Behind the camera bay of a survey drone, a shelf carries the electronics between two cross-frames. We need 120 a year.

Datum: centre of the front frame's rear face; distances run aft.
- The rear frame's front face is at 184 mm. Each 3 mm frame has a slot 36.2 mm wide on the centreline, its height cut to suit the shelf.
- A power board, 124 x 104 mm and centred at 57.5, stands on four M3 spacers at 42 mm each side, 11.5 and 77.5 aft. Their screws enter from below. The autopilot stands above it.
- A satellite receiver and a radio, each 36 mm wide and 56 mm long, are taped down at 21 mm each side, centred at 149.5.
- The hull leaves about 90 mm half width at the front and 43 mm at the rear.
- The load is about 0.3 kg, at up to 3 g. Dry air.

About 9 N at 3 g is little for a shelf this short, so the layout decides the shape rather than strength. I cut it from 3 mm plywood by laser; it bonds to the plywood frames and needs no brackets.

A 36 mm tab at each end enters the frame slot and sets height and centre. Small round reliefs at the tab roots let the shoulders seat flat against the frames.

The half width is 56 mm at the front and 54 mm at 105.5 mm aft, then tapers to 40 mm at the rear. That stays inside the narrowing hull and still reaches under the outer edges of receiver and radio.

The spacer holes are 3.4 mm. A 56 x 80 mm window under the power board saves about 9 g and leaves 12 mm of wood beside each hole.

The part in CadQuery (millimetres):

```python
"""Power deck. y runs aft from the drone's own origin; the front frame's rear face, the datum, is at y = 144.5."""

import cadquery as cq

PLY = 3
FRAME_YS = (-384, -120, 143, 330, 520)
TAB = 36
STACK_HOLES = [(x, y) for x in (-42, 42) for y in (156, 222)]


def deck(front, rear, edge, windows, holes, d=3.4):
    """A shelf between two frames, with a tab into each; edge lists its half width at front and rear."""
    y0, y1 = front + PLY / 2, rear - PLY / 2
    side = [(TAB / 2, y0 - PLY), (TAB / 2, y0), (edge[0], y0), *edge[1:-1], (edge[-1], y1), (TAB / 2, y1), (TAB / 2, y1 + PLY)]
    body = (
        cq.Workplane("XY")
        .polyline(side + [(-x, y) for x, y in side[::-1]])
        .close()
        .extrude(PLY / 2, both=True)
        .pushPoints([(k * (TAB / 2 + 1.2), y) for k in (-1, 1) for y in (y0, y1)])  # corner reliefs
        .circle(1.6)
        .extrude(PLY, both=True, combine="cut")
        .pushPoints(holes)
        .circle(d / 2)
        .extrude(PLY, both=True, combine="cut")
    )
    for x, y, width, length, radius in windows:
        window = cq.Workplane("XY").box(width, length, 2 * PLY).edges("|Z").fillet(radius)
        body = body.cut(window.translate((x, y, 0)))
    return body


result = deck(*FRAME_YS[2:4], [56, (54, 250), 40], [(0, 200, 56, 80, 16)], STACK_HOLES)
```
